A servo's gear train needs its second intermediate shaft. At stall it passes 4.4 N m, with up to 0.8 kN on a bearing; it runs at 244 rpm in grease.

Heights start at the upper face of the lower thrust shim.
- Bearings: needle cups 6 x 10 x 6, from z -6.3 to -0.3 and from 17.3 to 23.3. The needles run directly on the shaft.
- Shims: 6 x 10 x 0.3 with a square-edged bore, one on each cup. The shaft should float 0.2 mm between them.
- Input: a wheel with a 7 mm bore, z 4.1 to 8.6, fixed to the shaft.
- Output: a 52-tooth wheel, module 0.7, 20°, shift -0.4, z 9.1 to 16.6, 22.4 mm away; ratio 13:3.
- Beside it, a Ø24.5 wheel turns at z 0.6 to 3.6, with its axis 16 mm off.

Quantity: 500 a year.

Needles running on the shaft itself call for a hard, ground surface, so this is 16MnCr5, turned, hobbed, case-hardened with its wheel on and ground on both 6 mm journals.

The ratio gives a pinion of 12 teeth, shifted by +0.4, in one piece with the shaft from z 8.6 to 16.9. The wheel's seat is Ø7.02, below the tooth roots at Ø7.21, so the hob can run out over it. At stall the seat sees 65 MPa in torsion.

The wheel has to come on from below, past a collar that also meets the lower shim. Ø6.9 lets the 7 mm bore over it and leaves 0.3 mm to the neighbouring wheel.

At both shoulders the undercut is 0.3 mm deep. The R0.4 round in the corner then lifts the edge of the shim's square bore by less than 0.02 mm, so the shim lies practically flat.

CAD program (CadQuery, mm):

```python
"""Second shaft. Here z = 0 is the gearbox's joint face, at z 3 in the brief; tray_z is the brief's z 0."""

from math import acos, cos, degrees, pi, radians, sin, tan
import cadquery as cq


class Gear:
    def __init__(self, module, teeth, shift, z0, z1):
        self.module, self.teeth, self.shift = module, teeth, shift
        self.z0, self.z1 = z0, z1


lead_in = 0.3
ceiling = 14.3
tray_z = -3
pressure_angle = 20
pinion_thinning, wheel_thinning = 0.02, 0.03  # off each tooth, for backlash
second_wheel = Gear(0.5, 54, -0.42, 1.1, 5.6)
second_pinion = Gear(0.7, 12, 0.4, second_wheel.z1, 13.9)
tooth_lead_in = 0.3
second_bore = 7
press, bore_chamfer = 0.02, 0.4
needle_bore, needle_width = 6, 6
shim_t = 0.3
end_float = 0.2
journal_play = 0.005
relief_w, relief_ramp, relief_depth, root_r = 1.2, 0.4, 0.1, 0.4  # undercuts after DIN 509 E
shim_relief = (0.3, 0.7)  # depth and ramp of those at a shim, whose square bore meets only the foot of the round and is lifted about 0.01
second_collar_d = 6.9


def polar(r, angle):
    return r * cos(radians(angle)), r * sin(radians(angle))


def tip_d(gear):
    return gear.module * (gear.teeth + 2 + 2 * gear.shift)


def root_d(gear):
    return gear.module * (gear.teeth - 2.5 + 2 * gear.shift)


def thinning(gear):
    return pinion_thinning if gear.shift > 0 else wheel_thinning


def half_tooth(gear, d):
    """Half the angle that a tooth spans at diameter d, in degrees."""
    alpha = radians(pressure_angle)
    at_pitch = (pi / 2 + 2 * gear.shift * tan(alpha) - thinning(gear) / gear.module) / gear.teeth
    roll = acos(min(1, gear.module * gear.teeth * cos(alpha) / d))
    return degrees(at_pitch + tan(alpha) - alpha - tan(roll) + roll)


def rounded(points):
    """A face from its corners (x, y, radius), counter-clockwise."""
    corners = [(x, y) for x, y, r in points]
    s = cq.Sketch().polygon([*corners, corners[0]])
    for x, y, r in points:
        if r:
            s = s.vertices(cq.selectors.NearestToPointSelector((x, y, 0))).fillet(r).reset()
    return s


def turned(points):
    """A solid turned about Z from (diameter, z) points; a third number rounds that corner."""
    section = rounded([(d / 2, z, sum(r)) for d, z, *r in points])
    return cq.Workplane("XZ").placeSketch(section).revolve(360, (0, 0, 0), (0, 1, 0))


def gear_outline(gear, beyond=0):
    """Involute teeth, the first one on +x; beyond carries them on past their tips."""
    tip, root = tip_d(gear) + beyond, root_d(gear)
    base = gear.module * gear.teeth * cos(radians(pressure_angle))
    foot, pitch = max(base, root), 360 / gear.teeth
    flank = [foot + (tip - foot) * (k / 4) ** 1.5 for k in range(5)]

    def on_flank(k, d, side):
        return polar(d / 2, k * pitch + side * half_tooth(gear, d))

    outline = cq.Workplane("XY").moveTo(*on_flank(0, root, -1))
    for k in range(gear.teeth):
        if foot > root:
            outline = outline.lineTo(*on_flank(k, foot, -1))
        outline = (
            outline.spline([on_flank(k, d, -1) for d in flank[1:]], includeCurrent=True)
            .threePointArc(on_flank(k, tip, 0), on_flank(k, tip, 1))
            .spline([on_flank(k, d, 1) for d in flank[-2::-1]], includeCurrent=True)
        )
        if foot > root:
            outline = outline.lineTo(*on_flank(k, root, 1))
        outline = outline.threePointArc(polar(root / 2, (k + 0.5) * pitch), on_flank(k + 1, root, -1))
    return outline.close()


def journal(d, end, shoulder, r=root_r, relief=(relief_depth, relief_ramp)):
    """(diameter, z) points of a ground journal from its chamfered end to the rounded undercut at its shoulder."""
    depth, ramp = relief
    way, neck = (1 if shoulder > end else -1), d - 2 * depth
    return [(d - 2 * lead_in, end), (d, end + way * lead_in), (d, shoulder - way * relief_w),
            (neck, shoulder - way * (relief_w - ramp)), (neck, shoulder, r)]


def step(d, z0, z1):
    return [(d, z0), (d, z1)]


def wheel_seat(bore, face, shoulder):
    """The wheel's press seat, from the root of the chamfer at its free face, where it is laser-welded all round, to the pinion."""
    return [(bore + press, face + (bore_chamfer if shoulder > face else -bore_chamfer)), (bore + press, shoulder, root_r)]


thrust_z, journal_short = ceiling - shim_t - end_float / 2, 0.3
second_foot_z = tray_z + end_float / 2
second_shaft_profile = [
    *journal(needle_bore - journal_play, tray_z - shim_t - needle_width + journal_short, second_foot_z, relief=shim_relief),
    *step(second_collar_d, second_foot_z, second_wheel.z0), *wheel_seat(second_bore, second_wheel.z0, second_pinion.z0),
    *step(tip_d(second_pinion), second_pinion.z0, thrust_z - tooth_lead_in), (tip_d(second_pinion) - 4 * tooth_lead_in, thrust_z),
    *journal(needle_bore - journal_play, ceiling + needle_width - journal_short, thrust_z, relief=shim_relief)[::-1]]


def blank(profile):
    return turned([(0, profile[0][1]), *profile, (0, profile[-1][1])])


def hobbed(gear):
    """The length that the hob cuts: the teeth and the rounds at their ends."""
    return gear.z0 - root_r, gear.z1 + root_r


def tooth_gaps(gear):
    """What the hob takes away."""
    z0, z1 = hobbed(gear)
    return (
        gear_outline(gear, 0.1 * gear.module)
        .moveTo(0, 0)
        .circle(tip_d(gear))
        .extrude(z1 - z0)
        .translate((0, 0, z0))
    )


result = blank(second_shaft_profile).cut(tooth_gaps(second_pinion))
```
